Inside a sloping square tube at the front of a tracked robot, a block carries the idler's axle and slides to keep the track tight. That block is yours.

The tube is painted steel, 45 mm square inside with 2.5 mm corner radii. Zero is the axle's normal position: the tube's open mouth is 48 mm outward, and the spring's end stands 32 mm inward. The spring is 42 mm outside with 6.5 mm wire, and an 18 mm stop stem ends 1.75 mm behind its front. The block moves up to 24 mm out and 20 mm in, and must not leave the mouth.

The steel axle is 23.95 mm in diameter, crosses the tube through slots and must not turn. It carries an M6 cap screw, head 10 mm, pointing at the mouth.

Worst load is 3,800 N along the tube, half on the spring and half on the stem. Grit and water get in; nobody will lubricate it. 400 a year.

No lubrication and a coated steel tube point to a plastic block. Acetal slides dry and takes up little water, so it won't swell and jam. At 400 a year I mill it from plate and save the cost of a mould.

The section is 44.4 mm square, 0.6 mm under the tube. Its long edges are chamfered by 3 mm to clear the tube's corner radii.

It is 56 mm long: 32 from the axle to the spring, and 24 toward the mouth. At full outward travel its end is just flush with the tube, so it is always guided along its whole length.

The pressures are low. The axle bears on 24 x 44.4 mm, or 3.6 MPa at 3,800 N. The stem presses with 1,900 N on about 227 mm² inside its broken edge, or 8.4 MPa.

A 10.5 mm hole runs from the outer end to the 24 mm bore. The screw's head sits in it and keys the axle, and a hex key reaches it from the mouth.

The part in OpenSCAD (millimetres):

```openscad
// Tension slider.

$fn = 96;

BEAM = 50;
BEAM_WALL = 2.5;
SLIDER_S = [-24, 32];
SLIDER_PLAY = 0.6;
SLIDER_EDGE = 3;
IDLER_AXLE_D = 24;
SLIDER = BEAM - 2 * BEAM_WALL - SLIDER_PLAY;
KEEPER_HOLE = 10.5;
AXLE_CHAMFER = 0.5;
eps = 0.01;

module block() {
    translate([0, 0, SLIDER_S[0]])
        linear_extrude(SLIDER_S[1] - SLIDER_S[0])
            hull() {
                square([SLIDER, SLIDER - 2 * SLIDER_EDGE], center = true);
                square([SLIDER - 2 * SLIDER_EDGE, SLIDER], center = true);
            }
}

// Axle hole along x, countersunk at the +x face
module axle_hole() {
    r = IDLER_AXLE_D / 2;
    end = SLIDER / 2;
    rotate([0, 90, 0])
        rotate_extrude()
            polygon([
                [0, -end - eps],
                [r, -end - eps],
                [r, end - AXLE_CHAMFER],
                [r + AXLE_CHAMFER + eps, end + eps],
                [0, end + eps]
            ]);
}

difference() {
    block();
    translate([0, 0, SLIDER_S[0] - eps])
        cylinder(d = KEEPER_HOLE, h = -SLIDER_S[0] + eps);
    axle_hole();
}
```
